An emergency stop stands loose on a bench, and a patient slaps it with one hand. The bought button box is too narrow to stay upright by itself, so it needs a base.

- The box is 36 mm square, with four M3 threads, 8 mm deep, on a 24 mm square in its underside.
- The button's head is 30 mm across. Its top is 57 mm above the box's underside.
- The base stands on four stick-on rubber feet, 14 mm across and 6 mm high.
- It must not tip under a blow 35 degrees off upright on the middle of the head, or 25 degrees on its rim.
- There is a clear space of 150 mm square.
- No sharp edges or corners.
- Ten a year.

The blow's line has to meet the bench inside the feet. With a 2 mm plate the head's top is 57 + 2 + 6 = 65 mm up. I make the plate 120 mm square and set the feet 9 mm in from its edges, 51 mm from the middle. The stop then stands up to a blow of atan(51/65) = 38 degrees on the middle of the head, and atan(36/65) = 29 degrees on its rim. Not to skid at 38 degrees, the feet would need a friction of tan(38°) = 0.78. Rubber doesn't give that on every bench, so the stop may slide before it tips.

A flat plate with round holes is a plain laser job, in 5052 aluminium sheet. Tumbling takes the edges off. The corners have a radius of 9 mm, centred on the feet, so at least 2 mm of plate shows all round each foot.

Four 3.4 mm holes on the 24 mm square take M3 screws from below. Their heads are 2.4 mm high and stay clear of the bench on 6 mm feet.

The model, in build123d:

```python
"""Stop plate. On its rubber feet the stop doesn't tip under a blow 38 degrees off upright, or 29 on the head's rim."""

from build123d import *

M3_CLEAR = 3.4
STOP_PLATE_W = 120
STOP_PLATE_T = 2
STOP_PLATE_R = 9
STOP_SCREWS = 24
STOP_HOLES = [(x * STOP_SCREWS / 2, y * STOP_SCREWS / 2) for x in (-1, 1) for y in (-1, 1)]

with BuildPart() as plate:
    with BuildSketch():
        RectangleRounded(STOP_PLATE_W, STOP_PLATE_W, STOP_PLATE_R)
        with Locations(*STOP_HOLES):
            Circle(M3_CLEAR / 2, mode=Mode.SUBTRACT)
    extrude(amount=STOP_PLATE_T)

result = plate.part
```
